- Housing over two scrubbing rollers; it wets them and guides what they throw into a tray.
- Datum: floor under the deck's middle; x right, y rearward.
- Rollers: 76 diameter, along x, at y = ±40, z = 38; bristles from x = −206 to 194. The deck sinks 8 as they wear.
- End plates at x = −208 and 200: 5.5 holes at y = ±76, z = 81; the right one also 9 at y = 0, z = 79.5.
- Tray: slides out along x; y = 81 to 121.5, z = 19 to 53, rear wall 2.2 thick, with a keel at y = 113.5 to 115.7 down to z = 14.5.
- On top, at z = 88: a lifting plate, 5.5 holes at ±14, ±16; a 2.5 kg block, holes at −191, −16 and −121, 16.
- Water: 0.6 l/min, M5 nipple with a 3 bore at x = 66.
- Casters ahead of y = −88, wheels behind 128.
- 2,000 a year.

Rollers, tray, water and end screws all run along x, so one section can serve them all. I extrude it in 6063-T6, saw it to 408, drill it in a jig and anodise it against neutral detergent. The film lasts from about pH 4 to 8.5; alkaline cleaners dissolve it, so the manual must rule them out.

The walls are 3 mm. Lower edges stand 12 off the floor or higher, which leaves 4 when the bristles are worn by 8. Over and behind the rear roller the ceiling slopes from z = 85 down to about 60 and throws debris into the tray. Two hooked lips at the rear hold the tray's back wall and its keel, and let it slide out sideways.

Two screw ports run along the section at y = ±76, tapped M5 at both ends for the end plates. The front port's boss meets both wall and roof, and would shut in a hollow of only 1.5 by 2.2 in the corner behind it. No die core that small would last, so this corner is solid.

Water runs in a 6.8 bore between the rollers. Eight 1.5 jets, 48 apart, open downward from it. Together they have 14 mm² against the bore's 36, so the far jets get nearly as much as the near ones. The sixth breaks the spacing: at x = 66 it would lie straight under the nipple. Water leaves the nipple at 1.4 m/s, against 0.7 m/s on average in the jets, and could drive nearly twice as much through this jet as through each of the others. So it is drilled at x = 76, out of the stream. The bore has the core size of M8, and both its ends are tapped M8, 15 deep, for a screw and a plug set in thread sealant. Holes in the roof take clinch nuts for plate and block.

The part in build123d (millimetres):

```python
"""Roller hood."""

from build123d import *

UP = (0, 0, 1)
DOWN = (0, 0, -1)
RIGHT = (1, 0, 0)
LEFT = (-1, 0, 0)
AFT = (0, 1, 0)
SIDES = (-1, 1)
WALL = 3
PLATE = 3
ROLLER_X = (-206, 194)
DECK_CLEAR = 12
HOOD_X, HOOD_WIDE, HOOD_TOP, PORT, GALLERY_Z = (-208, 200), 84, 88, (76, 81), 79.5
HOOD_REAR, DEFLECTOR = 125, ((50, 85), (122, 58))  # the ceiling slopes down into the tray
JET_COUNT, JET_PITCH, INLET_X = 8, 48, 66
WEIGHT, WEIGHT_X = (100, 80, 40), -156  # balances motor and gearing, so that the rollers press evenly from end to end
TRAY_Y = (81, 121.5)
TRAY_Z = (19, 53)
TRAY_WALL = 2.2
TRAY_KEEL_Y = 113.5


def at(x, y, z, way=UP):
    """A place whose z axis points the given way."""
    return Location(Plane((x, y, z), x_dir=AFT if abs(way[0]) > 0.7 else RIGHT, z_dir=way))


def sunk(places, depth):
    return [place * Pos(0, 0, -depth) for place in places]


PORT_SCREWS = [at(HOOD_X[1] + PLATE, s * PORT[0], PORT[1], RIGHT) for s in SIDES]
GALLERY_SCREW = at(HOOD_X[1] + PLATE, 0, GALLERY_Z, RIGHT)
GALLERY_PLUG = at(HOOD_X[0] + 0.5, 0, GALLERY_Z, LEFT)
PORT_DEPTH = 15
DOOR_KNOBS = [at(HOOD_X[0] - PLATE, s * PORT[0], PORT[1], LEFT) for s in SIDES]
SADDLE_SCREWS = [at(x * 14, y * 16, HOOD_TOP + PLATE) for x in SIDES for y in SIDES]
WEIGHT_SCREWS = [at(WEIGHT_X + s * 35, 16 * s, HOOD_TOP + WEIGHT[2]) for s in SIDES]
HOOD_NUTS = sunk(SADDLE_SCREWS, PLATE) + sunk(WEIGHT_SCREWS, WEIGHT[2])
JET_ASIDE = 10  # the jet that would lie under the nipple stands so far aside, out of its stream
JET_X = [sum(ROLLER_X) / 2 + JET_PITCH * (k - (JET_COUNT - 1) / 2) for k in range(JET_COUNT)]
JETS = [at(x + JET_ASIDE * (x == INLET_X), 0, GALLERY_Z - 6.5, DOWN) for x in JET_X]
JET_D = 1.5


def rod(d, z0, z1, place=Location(), d1=None):
    """A cylinder, or a cone that ends at d1, along the z axis of a place."""
    plane = Plane(place * at(0, 0, z0, UP if z1 > z0 else DOWN))
    return Solid.make_cylinder(d / 2, abs(z1 - z0), plane) if d1 is None else Solid.make_cone(d / 2, d1 / 2, abs(z1 - z0), plane)


def cut(*solids):
    if solids:
        add(list(solids), mode=Mode.SUBTRACT)


def drill(places, d, depth=12, start=0):
    """Holes that run into the work from each place."""
    cut(*[rod(d, -start, -depth, place) for place in places])


def shape(points, plane=Plane.XY):
    """A polygon; a third number rounds that corner."""
    with BuildSketch(plane) as outline:
        area = sum(a[0] * b[1] - b[0] * a[1] for a, b in zip(points, [*points[1:], points[0]]))
        Polygon(*[p[:2] for p in points[:: 1 if area > 0 else -1]], align=None)
        for u, v, r in (p for p in points if len(p) > 2):
            fillet(outline.vertices().sort_by_distance((u, v, 0))[0], r)
    return outline.sketch


def side_plane(x):
    """Sketches on it are drawn in y and z."""
    return Plane.YZ.offset(x)


CLINCH = {4: (5.4, 7.9, 2), 5: (6.4, 8.7, 2), 6: (8.7, 11, 4)}  # shank, body, height


def hood_section():
    """With two screw ports at the tap's core size, the water gallery between the rollers, and two grooves in which the tray slides. The corner behind the front port is solid, to spare the die a tiny core."""
    wide, top, low, (knee, eave) = HOOD_WIDE, HOOD_TOP, DECK_CLEAR, DEFLECTOR
    hook, lip, ledge = TRAY_Y[1] - TRAY_WALL - 0.5, TRAY_KEEL_Y - 0.5, low + 2.5
    outside = [(-wide, low + 2, 1), (-wide, top, 6), (knee[0] + 0.5, top, 8), (HOOD_REAR, eave[1] + 2, 4), (HOOD_REAR, low, 3), (lip - 2.5, low, 2), (lip - 2.5, ledge + 3.5, 1), (lip, ledge + 3.5, 1), (lip, ledge)]
    inside = [(eave[0], ledge), (eave[0], TRAY_Z[1] + 0.6), (hook, TRAY_Z[1] + 0.6), (hook, TRAY_Z[1] - 4, 1), (hook - 2.5, TRAY_Z[1] - 4, 1), (hook - 2.5, eave[1] + 2.1, 3), (*knee, 5), (-PORT[0], top - WALL), (WALL - wide, PORT[1]), (WALL - wide, low + 2, 1)]
    with BuildSketch(side_plane(HOOD_X[0])) as section:
        add(shape(outside + inside))
        for y, z, boss, bore in [(s * PORT[0], PORT[1], 10.6, 4.2) for s in SIDES] + [(0, GALLERY_Z, 13, 6.8)]:
            with Locations((y, z)):
                Circle(boss / 2)
                Circle(bore / 2, mode=Mode.SUBTRACT)
    return section.sketch


with BuildPart() as hood:
    extrude(hood_section(), amount=HOOD_X[1] - HOOD_X[0])
    drill(PORT_SCREWS + DOOR_KNOBS, 5, PLATE + PORT_DEPTH)
    drill([*sunk([GALLERY_SCREW], PLATE), *sunk([GALLERY_PLUG], -0.5)], 8, PORT_DEPTH)
    drill(HOOD_NUTS, CLINCH[5][0], WALL + 1)
    drill([at(INLET_X, 0, HOOD_TOP)], 5, HOOD_TOP - GALLERY_Z)
    drill(JETS, JET_D, 6)

result = hood.part
```
